This plate closes the connector box at the back of a robot arm's base and carries the plugs listed here. Positions are in mm from its centre, seen from outside, right and up.

- Box: face 209 high, 280 wide at the bottom and 273 at the top; mouth 232 × 162; M6 threads at (±127, ±93), (±127, 0) and (0, ±93).
- Main connector at (25, −12): body 44 × 78, M4 screws on 58 × 92.
- Signal connector at (−83, −57): body Ø24, M4 screws at (−17, 17) and (17, −17) from its centre.
- Three Ø14 unions at (86, 29), (86, −7) and (86, −42).
- Service opening, 22 square, at (−80, 60); its cover takes M4 screws on 32 × 32.
- Inside: a board on Ø4.2 press-in standoffs, 78 × 46 about (−62, 2).
- M6 earth screws at (−53, −73) and (35, −73); M4 clip screws at (−36, 29) and (−91, −9).

Dusty sites, IP54, knocks. 300 a year.

Everything here is holes in a flat sheet, so I laser cut it from S235 and then drill and tap it. A change of connector is then only a change of cutting file.

Thickness comes from the threads. In 4 mm an M4 screw has almost six turns and an M6 four, so the connectors and earth straps need no nuts behind the plate. The sheet also takes a kick better than a thin cover would.

At 272 × 204 the plate overlaps the box's mouth by 20 mm at the sides and 21 above and below. That leaves a continuous rim for gasket round the eight screws, and the plate stays inside the box's face.

Openings are a little larger than what passes through: 46 × 80 for the main connector, Ø24.5 for the signal connector and Ø14.5 for the unions. The standoffs' holes are Ø4.2, for pressing in. The corners of the plate and of the service opening have a 4 mm radius, those of the main connector's opening 3 mm.

The model, in build123d:

```python
"""Connector plate."""

import math
from typing import NamedTuple
from build123d import *

UP = (0, 0, 1)
LEFT = (0, 1, 0)
FORE = (1, 0, 0)
PITCH = {3: 0.5, 4: 0.7, 5: 0.8, 6: 1, 8: 1.25, 10: 1.5, 12: 1.75, 16: 2, 20: 2.5}
CLEAR = {3: 3.4, 4: 4.5, 5: 5.5, 6: 6.6, 8: 9, 10: 11, 12: 13.5, 16: 17.5, 20: 22}
DRILL_POINT = 140
TAP_RUNOUT = 3  # pitches drilled past a blind thread
REAM_RUNOUT, REAM_STOCK = 2, 0.2


class Holes(NamedTuple):
    """Like holes with their mouths at the points. seat: diameter and height of a counterbore or spot face over the mouth; fine: a fine thread's pitch; lead: the chamfer at the mouth."""
    at: list
    out: tuple
    d: float
    depth: float
    kind: str = "drill"
    blind: bool = False
    seat: tuple = None
    fine: float = None
    lead: float = 0

    @property
    def pitch(self):
        return self.fine or PITCH[self.d]


class Bore(NamedTuple):
    """A round cut, depth under and rise over the point. core: the diameter that is open before; lead: the chamfer at its mouth."""
    at: tuple
    out: tuple
    d: float
    depth: float
    core: float = 0
    rise: float = 0
    lead: float = 0


class Spigot(NamedTuple):
    """A round pilot with its end at the point, cut out of a boss of diameter raw."""
    at: tuple
    out: tuple
    d: float
    depth: float
    raw: float
    lead: float = 1


class Flat(NamedTuple):
    """A faced rectangle about the point, open on all sides, with rise of stock on it."""
    at: tuple
    out: tuple
    length: float
    width: float
    rise: float


def facing(at, out, turn=0):
    """The plane through a point whose z is out; its x is the frame's x, or its y where out lies along x."""
    x = Vector(LEFT if abs(out[0]) > 0.99 else FORE)
    x = (x - Vector(out) * x.dot(Vector(out))).rotate(Axis((0, 0, 0), out), turn)
    return Plane(origin=at, x_dir=x, z_dir=out)


def corners(length, width):
    return [(i * length / 2, j * width / 2) for i in (-1, 1) for j in (-1, 1)]


def oblong(u0, u1, v0, v1, r=0):
    return [(u0, v0, r), (u1, v0, r), (u1, v1, r), (u0, v1, r)]


def centred(length, width, r=0, at=(0, 0)):
    return oblong(at[0] - length / 2, at[0] + length / 2, at[1] - width / 2, at[1] + width / 2, r)


def level(z, places):
    return [(*p, z) for p in places]


PLATE_SCREWS = corners(254, 186) + [(0, 93), (0, -93), (127, 0), (-127, 0)]
PLATE_T = 4
PLATE_SIZE = (272, 204)
MAIN_SOCKET_AT = (25, -12)
MAIN_WINDOW = (46, 80)
MAIN_SCREWS = corners(58, 92)
USER_SOCKET_AT = (-83, -57)
USER_SOCKET_D = 24
USER_SCREWS = [(-17, 17), (17, -17)]
AIR_AT, AIR_D, BUS_GLAND_AT = [(86, -7), (86, -42)], 14, (86, 29)
BONDING_SCREWS = [(-53, -73), (35, -73)]  # for the cell's earth straps
SPARE_SCREWS = [(-36, 29), (-91, -9)]  # for the user's cable clips
PORT_AT = (-80, 60)
PORT_WINDOW = 22
PORT_SCREWS = corners(32, 32)
BOARD_AT = (-62, 2)
BOARD_HOLES = corners(78, 46)
STANDOFF = (4.2, 10)


def trace(points):
    """An outline as (start, end, centre, turn): a line, or an arc that turns left (1) or right (-1)."""
    bends = []
    for k, point in enumerate(points):
        before, here, after = (complex(*p[:2]) for p in (points[k - 1], point, points[(k + 1) % len(points)]))
        size = point[2] if len(point) > 2 else 0
        coming, going = (here - before) / abs(here - before), (after - here) / abs(after - here)
        angle = math.atan2((going / coming).imag, (going / coming).real)
        back = size * math.tan(abs(angle) / 2) if size > 0 else -size
        side = math.copysign(1, angle) if size > 0 else 0
        bends.append((here - coming * back, here + going * back, here - coming * back + coming * 1j * side * size, side))
    steps = []
    for bend, following in zip(bends, bends[1:] + bends[:1]):
        steps += [bend, (bend[1], following[0], 0j, 0)]
    return [(*((p.real, p.imag) for p in step[:3]), step[3]) for step in steps if abs(step[1] - step[0]) > 1e-6]


def outline(points, plane=Plane.XY):
    """The sketch of an outline on a plane."""
    edges = []
    for start, end, centre, side in trace(points):
        a, b, c = Vector(start), Vector(end), Vector(centre)
        edges.append(Edge.make_three_point_arc(a, c + ((a + b) / 2 - c).normalized() * (a - c).length, b) if side else Edge.make_line(a, b))
    return plane * Face(Wire(edges))


def drill_size(holes):
    """The drill's diameter, and the depth to its shoulder."""
    if holes.kind == "tap":
        return holes.d - holes.pitch, holes.depth + holes.blind * TAP_RUNOUT * holes.pitch
    if holes.kind == "ream":
        return holes.d - REAM_STOCK, holes.depth + holes.blind * REAM_RUNOUT
    return holes.d, holes.depth


def point_length(d):
    return d / 2 / math.tan(math.radians(DRILL_POINT / 2))


def cut_profile(cut):
    """The room that a round cut leaves."""
    r = cut.d / 2
    if isinstance(cut, Spigot):
        return [(r, -cut.depth), (cut.raw / 2, -cut.depth), (cut.raw / 2, 0), (r - cut.lead, 0), (r, -cut.lead)]
    if isinstance(cut, Bore):
        mouth = [(r, -cut.lead), (r + cut.lead, 0)] if cut.lead else [(r, cut.rise)]
        return [(0, -cut.depth), (r, -cut.depth), *mouth, (0, mouth[-1][1])]
    d, depth = drill_size(cut)
    floor = [(0, -depth - point_length(d)), (d / 2, -depth)] if cut.blind else [(0, -depth), (r, -depth)]
    step = [(d / 2, -cut.depth), (r, -cut.depth)] if cut.blind and d < cut.d else []
    seat = [(cut.seat[0] / 2, 0), (cut.seat[0] / 2, cut.seat[1]), (0, cut.seat[1])] if cut.seat else [(0, 0)]
    return [*floor, *step, *[(r, -cut.lead)] * bool(cut.lead), (r + cut.lead, 0), *seat]


def machine(cuts):
    """Cuts flats, bores, pilots and holes."""
    for cut in cuts:
        if isinstance(cut, Flat):
            with Locations(facing(cut.at, cut.out)):
                Box(cut.length, cut.width, cut.rise, align=(Align.CENTER, Align.CENTER, Align.MIN), mode=Mode.SUBTRACT)
            continue
        room = Solid.revolve(outline(cut_profile(cut), Plane.XZ), 360, Axis.Z)
        with Locations(*[facing(at, cut.out) for at in (cut.at if isinstance(cut, Holes) else [cut.at])]):
            add(room, mode=Mode.SUBTRACT, clean=False)


def slab(points, plane, height, edge=0, mode=Mode.ADD):
    """A straight extrusion along the plane's normal, with the edges of both ends rounded."""
    with BuildPart(mode=Mode.PRIVATE) as block:
        extrude(outline(points, plane), height, dir=plane.z_dir)
        if edge:
            fillet([e for e in block.edges() if abs((e % 0.5).dot(plane.z_dir)) < 0.01], edge)
    add(block.part, mode=mode)


def shifted(places, by):
    return [(u + by[0], v + by[1]) for u, v in places]


PLATE_HOLES = [(CLEAR[6], PLATE_SCREWS), (USER_SOCKET_D + 0.5, [USER_SOCKET_AT]), (AIR_D + 0.5, [*AIR_AT, BUS_GLAND_AT])]
STANDOFF_HOLES = Holes(level(PLATE_T, shifted(BOARD_HOLES, BOARD_AT)), UP, STANDOFF[0], PLATE_T)
BONDING_THREADS = Holes(level(PLATE_T, BONDING_SCREWS), UP, 6, PLATE_T, "tap")
SPARE_THREADS = Holes(level(PLATE_T, SPARE_SCREWS), UP, 4, PLATE_T, "tap")
PLATE_WINDOWS = [centred(*MAIN_WINDOW, 3, MAIN_SOCKET_AT), centred(PORT_WINDOW, PORT_WINDOW, 4, PORT_AT)]
PLATE_THREADS = Holes(level(PLATE_T, shifted(MAIN_SCREWS, MAIN_SOCKET_AT) + shifted(USER_SCREWS, USER_SOCKET_AT) + shifted(PORT_SCREWS, PORT_AT)), UP, 4, PLATE_T, "tap")
shape = centred(*PLATE_SIZE, 4)
t = PLATE_T
holes = PLATE_HOLES
windows = PLATE_WINDOWS
cuts = [PLATE_THREADS, SPARE_THREADS, BONDING_THREADS, STANDOFF_HOLES]

with BuildPart() as flat:
    slab(shape, Plane.XY, t)
    for window in windows:
        slab(window, Plane.XY, t, mode=Mode.SUBTRACT)
    for d, places in holes:
        with Locations(*level(t, places)):
            Hole(d / 2)
    machine(cuts)

result = flat.part
```
